This rail guides the left side of a drive tray and shuts in two light pipes. In mm: x right and z up from the tray's centre, y back from the front face of its front housing (handle and cap stand forward of that).

- Bay: wall at x −40.25, guides 16.5 high.
- Steel wall: face x −37.9, with forward-pointing hooks 2 high, 1 off the face; tips at y 95.2, 204.2 (z −3.5), 66.2, 196.7 (z 5.3). The rail slides 2.2 back under them.
- Front housing and the steel's front wall, with the spring's 0.1 foil on it, clamp it between y 29.5 and 31, round a 4.8 post at x −31, z 0.
- Pipes, 1.3 × 1.6: on the steel wall at z 0.3 and 2.7 to y 211; at the clamp, x −37.6, z ±5. Gate stubs between them: y 99, 103.
- Spring fingers: y 31–43.6, one at z 0.6 to 5.2 and one at z −0.6 to −5.2.
- Countersunk M3 x 5 screws, z −4.1, y 70.2, 108, 121.4, 146.8, 184.6, 198, enter a drive at x −37.3 by at most 3.
- 25 °C of warming.

Between steel wall and bay there is room for a strip 2.1 thick that must hold screws for years. PBT-GF30 V0 neither swells like nylon nor creeps like an unfilled grade, and injection moulding forms channels and seats together.

The two channels are 1.8 high, with a 0.6 divider. A gap in the divider takes the pipes' gate stubs, also while the rail slides. Ledges 0.85 thick go under the hooks with 0.15 of play, and the pockets leave 0.8 lengthwise for warming and scatter.

Screw heads end 0.1 below the sliding face, and the screws then enter the drive by about 2.4. An ear 1.5 thick reaches inward at the front to be clamped; it has a hole for the post and slots for the pipes. A window frees the spring fingers. The rear end tapers by 0.8 over 3 to find the bay.

CAD program (FreeCAD, mm):

```python
"""Left rail."""

import math

import FreeCAD as App
import Part
from FreeCAD import Vector

WIDTH, HEIGHT, LENGTH = 80, 16, 212
SIDE, TOP = WIDTH / 2, HEIGHT / 2
WALL, PLAY = 1.3, 0.1
DRAFT = 0.6
SHEET = 0.6
CORNER_R = 1
PAN_IN, PAN_Z = 37.3, 7.7
PAN_OUT, FLOOR = PAN_IN + SHEET, SHEET - PAN_Z
WALLS_FROM = 49.5
NOSE_Y = 31.1
LANCE_W, LANCE_L, LANCE_H, HOOK_PLAY, RAIL_SLIDE = 2, 5, 1.6, 0.15, 2.2
LOW_LANCES, HIGH_LANCES = [(99.5, -3.5), (208.5, -3.5)], [(70.5, 5.3), (201, 5.3)]  # y of the root, z
DRIVE_HOLES = (14, 90.6)
HOLE_UP = 3
DRIVE_SHIFTS = (0, 13.4, 51.2)  # the forward places leave room for an adapter board
SIDE_HOLE = 3.2
HEAD_ROOM = 5.8
GROWTH = 0.4  # room along the pan for the long mouldings' scatter and warming
HOLE_Z = FLOOR + HOLE_UP
HOLE_YS = sorted(LENGTH - hole - shift for hole in DRIVE_HOLES for shift in DRIVE_SHIFTS)
FOIL = 0.1
PIPE_W = 1.3
PIPE_H = 1.6
LAMP_Z = 5
PIPE_X = -PAN_OUT - PIPE_W / 2
FAULT_PIPE, READY_PIPE = (LAMP_Z, 2.7), (-LAMP_Z, 0.3)  # z at the window, z in the rail
CHANNEL_X, CHANNEL_Z = PIPE_X - (PIPE_W + PLAY) / 2, PIPE_H / 2 + PLAY
FAULT_GATE, READY_GATE, GATE_W = 103, 99, 3  # their gates are staggered, so that the stubs miss each other
GATE_GAP = READY_GATE - GATE_W / 2 - GROWTH, FAULT_GATE + GATE_W / 2 + GROWTH + RAIL_SLIDE
LEAD_L, LEAD_W = 3, 0.8
RAIL_WINDOW_TO, RAIL_WINDOW_Z, DIVIDER_FROM, DIVIDER_Z = 47, 6, 41, 0.45
GROOVES, GROOVE_PITCH, GROOVE_W, GROOVE_DEPTH = 8, 1.8, 0.6, 0.15
EAR_X, EAR_CHAMFER = 27.3, 1.7
RAIL_SINK = 0.25
BODY_D = 29.5
PORT_X = (-38.35, -29.5)
SCREW_X = 31
POST_D = 4.8


def block(x0, x1, y0, y1, z0, z1):
    """A box between limits, each pair from low to high."""
    return Part.makeBox(x1 - x0, y1 - y0, z1 - z0, Vector(x0, y0, z0))


def drafted_block(length, width, height):
    """A block along +X from the origin, centred in Y and Z, that narrows by the draft."""
    y, z, inset = width / 2, height / 2, length * math.tan(math.radians(DRAFT))
    wedge = Part.makeWedge(-y, 0, -z, inset - z, inset - y, y, length, z, z - inset, y - inset)
    return wedge.rotated(Vector(0, 0, 0), Vector(0, 0, 1), -90)


def lance_tip(root, height=LANCE_H):
    return root - LANCE_L + height * (2 ** 0.5 - 1)


def plain_rail():
    """The rail without its screw seats and light pipe channels."""
    inner, outer, ear_y = -PAN_OUT, -SIDE, NOSE_Y - FOIL
    outline = [(inner, BODY_D), (outer, BODY_D), (outer, LENGTH - LEAD_L), (outer + LEAD_W, LENGTH), (inner, LENGTH)]
    profile = Part.makePolygon([Vector(x, y, -TOP) for x, y in outline + outline[:1]])
    rail = Part.Face(profile).extrude(Vector(0, 0, HEIGHT))
    end_edges = [e for e in rail.Edges if e.BoundBox.YMin > LENGTH - 0.01 and e.BoundBox.ZLength < 0.01]
    rail = rail.makeFillet(CORNER_R, end_edges)

    # the ear lies between body and pan, on the body's post
    ear = drafted_block(PAN_OUT - EAR_X, ear_y - BODY_D, HEIGHT).translated(Vector(inner, (BODY_D + ear_y) / 2, 0))
    tip_edges = [e for e in ear.Edges if e.BoundBox.XMin > -EAR_X - 0.01 and e.BoundBox.ZLength < 0.01]
    ear = ear.makeChamfer(EAR_CHAMFER, tip_edges)
    post = Part.makeCylinder(POST_D / 2 + PLAY, ear_y, Vector(-SCREW_X, 0, 0), Vector(0, 1, 0))
    rail = rail.fuse(ear).cut(post)

    grooves_from, grooves_to = RAIL_WINDOW_TO + LEAD_L, LENGTH - LEAD_L
    for i in range(GROOVES):
        z = (i - (GROOVES - 1) / 2) * GROOVE_PITCH
        rail = rail.cut(
            block(outer, outer + GROOVE_DEPTH, grooves_from, grooves_to, z - GROOVE_W / 2, z + GROOVE_W / 2)
        )
    # window for the side fingers
    window = block(outer, inner, ear_y, RAIL_WINDOW_TO, -RAIL_WINDOW_Z, RAIL_WINDOW_Z).cut(
        block(outer, inner, DIVIDER_FROM, RAIL_WINDOW_TO, -DIVIDER_Z, DIVIDER_Z)
    )
    rail = rail.cut(window)
    for y, z in LOW_LANCES + HIGH_LANCES:  # a ledge slides under each of the pan's hooks
        across = z - LANCE_W / 2 - PLAY, z + LANCE_W / 2 + PLAY
        rail = rail.cut(block(outer, -(PAN_IN + LANCE_H - HOOK_PLAY), lance_tip(y) - 2 * GROWTH, y, *across))
        rail = rail.cut(block(outer, inner, lance_tip(y) + RAIL_SLIDE - 2 * PLAY, y + RAIL_SLIDE + 4 * PLAY, *across))
    return rail


def screw_seat(y, sink):
    """The countersunk hole for a drive screw, its head sunk so far."""
    mouth, seat = HEAD_ROOM / 2 + sink * math.tan(math.radians(DRAFT)), sink + (HEAD_ROOM - SIDE_HOLE) / 2
    bore = [(0, 0), (0, mouth), (sink, HEAD_ROOM / 2), (seat, SIDE_HOLE / 2), (TOP, SIDE_HOLE / 2), (TOP, 0)]
    profile = Part.makePolygon([Vector(x - SIDE, y + r, HOLE_Z) for x, r in bore + bore[:1]])
    return Part.Face(profile).revolve(Vector(-SIDE, y, HOLE_Z), Vector(1, 0, 0), 360)


rail = plain_rail()
slot_from, slot_to = BODY_D - WALL, NOSE_Y + SHEET
for lamp_z, z in (FAULT_PIPE, READY_PIPE):  # channels for the light pipes, open to the lamps, and their slots in the ear
    rail = rail.cut(block(CHANNEL_X, -PAN_OUT, WALLS_FROM, LENGTH, z - CHANNEL_Z, z + CHANNEL_Z))
    rail = rail.cut(block(-SIDE, -PAN_OUT, LENGTH - LEAD_L, LENGTH, z - CHANNEL_Z, z + CHANNEL_Z))
    slot = drafted_block(-PORT_X[0] - EAR_X, slot_to - slot_from, 2 * (CHANNEL_Z + 2 * PLAY))
    slot = slot.rotated(Vector(0, 0, 0), Vector(0, 0, 1), 180)
    rail = rail.cut(slot.translated(Vector(-EAR_X, (slot_from + slot_to) / 2, lamp_z)))
# a gap in the divider takes the stubs of the pipes' gates
rail = rail.cut(block(CHANNEL_X, -PAN_OUT, *GATE_GAP, READY_PIPE[1], FAULT_PIPE[1]))
for y in HOLE_YS:
    rail = rail.cut(screw_seat(y, RAIL_SINK))

result = rail.removeSplitter()
Part.show(result)
```
